Board header for the six-pole signal plugs of a motor drive, 40,000 a year.

The plug has a 3.81 mm pitch. Its nose is 22.65 mm wide, 5.3 mm high and 6.5 mm long, and its underside runs 0.9 mm above the board. An off-centre rib 0.4 mm high on top of the nose prevents reversed plugging. Its contacts take 1 mm round pins, 3.6 mm above the board.

The plug goes in parallel to the board, from the board's edge. The board is 1.6 mm thick with 1.2 mm holes, 8 mm behind the header's mouth. The mouth reaches through a window in the case that ends 7.7 mm above the board. Neighbouring headers leave 24.5 mm along the edge.

Signals are 24 V at most. Fitters push and pull the plug by hand, so the header must guide it before the contacts meet.

With 24.5 mm of edge for a 22.65 mm nose and its play, the side walls can only be thin: 0.7 mm each, for 24.25 mm overall. The housing is moulded in PA6, which is tough enough for such walls and insulates the poles.

It is 7.2 mm high and passes the case window with 0.5 mm to spare. The cavity is 6.5 mm deep, with a floor 0.85 mm thick and a roof of 0.95 mm. An off-centre groove, 0.45 mm deep in that roof, takes the plug's rib and refuses a reversed plug. In a cavity exactly as wide and as high as the nose, the plug would have no play and could jam. So the cavity is 22.85 mm by 5.4 mm, which gives the nose 0.1 mm at each side and 0.05 mm above and below.

Behind the cavity stands a 2.7 mm wall that holds the pins and takes the push of plugging. Contacts that reached only 0.5 mm into it, with soldering tails that began at its underside, would barely be held, and no metal would join contact to tail. So each contact runs on to its hole, 8 mm behind the mouth, and turns down through the wall into its thinner tail, as one bent pin of tinned brass, moulded in. The 1 mm contacts end 1.5 mm inside the mouth, so the walls guide the nose first and fingers stay off the pins. The soldering tails are 0.85 mm thick, for the 1.2 mm holes, and stand 1.4 mm out under the board.

The model, in CadQuery:

```python
"""Signal header."""

import cadquery as cq

BOARD_T = 1.6
SIGNAL_PITCH = 3.81
SIGNAL_PIN_BACK = 8


def row(count, pitch, middle=0):
    return [middle + (k - (count - 1) / 2) * pitch for k in range(count)]


def block(x0, x1, y0, y1, z0, z1):
    return cq.Workplane("XY", origin=(x0, y0, z0)).box(x1 - x0, y1 - y0, z1 - z0, centered=False)


LEG_END = -BOARD_T - 1.4
count = 6
pitch = SIGNAL_PITCH
back = SIGNAL_PIN_BACK
tail = 1.2
high = 7.2
wall = 2.6

poles, w = row(count, pitch), (count - 1) * pitch / 2 + wall

part = (
    block(-back - tail, 0, -w, w, 0, high)
    .cut(block(1.5 - back, 0, 0.7 - w, w - 0.7, 0.85, high - 0.95))  # the plug's nose and its play
    .cut(block(1.5 - back, 0, 1.6 - w, w - 2.6, high - 1, high - 0.5))  # the key way
)

# Tail and contact meet inside the rear wall: one bent pin, moulded in
tails = (
    cq.Workplane("XY", origin=(0, 0, LEG_END))
    .pushPoints([(-back, y) for y in poles])
    .circle(pitch / 4.5 / 2)
    .extrude(high / 2 - LEG_END)
)
contacts = (
    cq.Workplane("YZ", origin=(-back - 0.5, 0, 0))
    .pushPoints([(y, high / 2) for y in poles])
    .circle(1 / 2)
    .extrude(back + 0.5 - 1.5)
)

result = part.union(tails).union(contacts)
```
